Our robot backs onto a dock to charge, and this part carries its two contacts inside a slot in the plastic skirt.

Datum: the slot's centre, on the plane where the skirt's two screw bosses end, with y outward. The bosses are at x ±82. The skirt's opening is 145.5 × 33.5 mm, and its outer surface is an upright cylinder of radius 271 mm, 28 mm out at the centre.

The contacts are brass strips of 120 × 10 × 1.5 mm, one above the other at 14 mm pitch. Each has two M3 studs at x ±45, which must reach nuts and cable lugs inside the robot.

The dock's nose, 126 wide and 24 high, enters the slot and presses with about 30 N. The strips are rated for 10 A at 29.4 V, and guests can touch or wet the slot. 2,000 a year.

Because it holds conductors rated for 10 A, the material must not feed a fire: PC-ABS of V0 grade, injection moulded in one piece as a box open to the outside.

Inside it measures 140 × 28 mm at the back and widens outward by 0.8° a side, so the dock's nose has 7 mm each side and 2 mm above and below. The outside narrows by the same angle. The walls thus go from 2.5 mm at the back to about 1.7 mm at the deepest front edge, and both faces have draft.

The root is 145 × 33 mm, 0.25 mm a side smaller than the skirt's opening. With the taper, the gap at the skirt's outer surface is about 0.5 mm at the slot's ends and 0.64 mm above and below its middle. The front edge follows the 271 mm radius and ends flush.

A flange of 178 × 37 × 2.5 mm lies on the bosses, with 5 mm screw holes. Four 3.6 mm holes pass the studs, so all the wiring stays behind the wall.

CAD program (CadQuery, mm):

```python
"""Contact holder. The dark recess in the skirt, with the charging strips on its back wall.

The origin is on the robot's upright axis at floor level: the brief's datum is at (0, -243, 153) here, and outward is -y.
"""

import math
import cadquery as cq


def corners(x, y):
    return [(i * x, j * y) for j in (1, -1) for i in (1, -1)]


def pair(x, y):
    return [(i * x, y) for i in (1, -1)]


def slope(degrees):
    return math.tan(math.radians(degrees))


THIN_WALL = 2.5
SKIRT_R = 271
RING_Z = 250
SLOT_W, SLOT_H, SLOT_Z = 145, 33, 153
HOLDER_Y, HOLDER_SCREW_X = -243, 82
STRIP_PITCH = 14
STUD_X = 45


def facing(y, x=0, z=0):
    """An upright sketch plane at y, with x to the right and z up; it looks toward -y."""
    return cq.Workplane("XZ", origin=(x, y, z))


def rounded(width, height, radius):
    return cq.Sketch().rect(width, height).vertices().fillet(radius).reset()


def tapered(plane, width, height, radius, length, draft):
    """A rounded rectangle drawn out along the plane's normal; it widens by the draft."""
    grow = abs(length) * slope(draft)
    near = rounded(width, height, radius)
    far = rounded(width + 2 * grow, height + 2 * grow, radius + grow)
    return plane.placeSketch(near, far.moved(cq.Location(cq.Vector(0, 0, length)))).loft(ruled=True)


STUDS = corners(STUD_X, STRIP_PITCH / 2)

back = facing(HOLDER_Y, z=SLOT_Z)
flange = (
    rounded(2 * HOLDER_SCREW_X + 14, SLOT_H + 4, 5)
    .push(pair(HOLDER_SCREW_X, 0))
    .circle(2.5, mode="s")
    .reset()
    .push(STUDS)
    .circle(1.8, mode="s")
    .reset()
)

holder = (
    tapered(back, SLOT_W, SLOT_H, 5, 30, -0.8)
    .cut(tapered(back, SLOT_W - 2 * THIN_WALL, SLOT_H - 2 * THIN_WALL, THIN_WALL, 30, 0.8))
    .intersect(cq.Workplane("XY").circle(SKIRT_R).extrude(RING_Z))
    .union(back.placeSketch(flange).extrude(-THIN_WALL))
)

result = holder
```
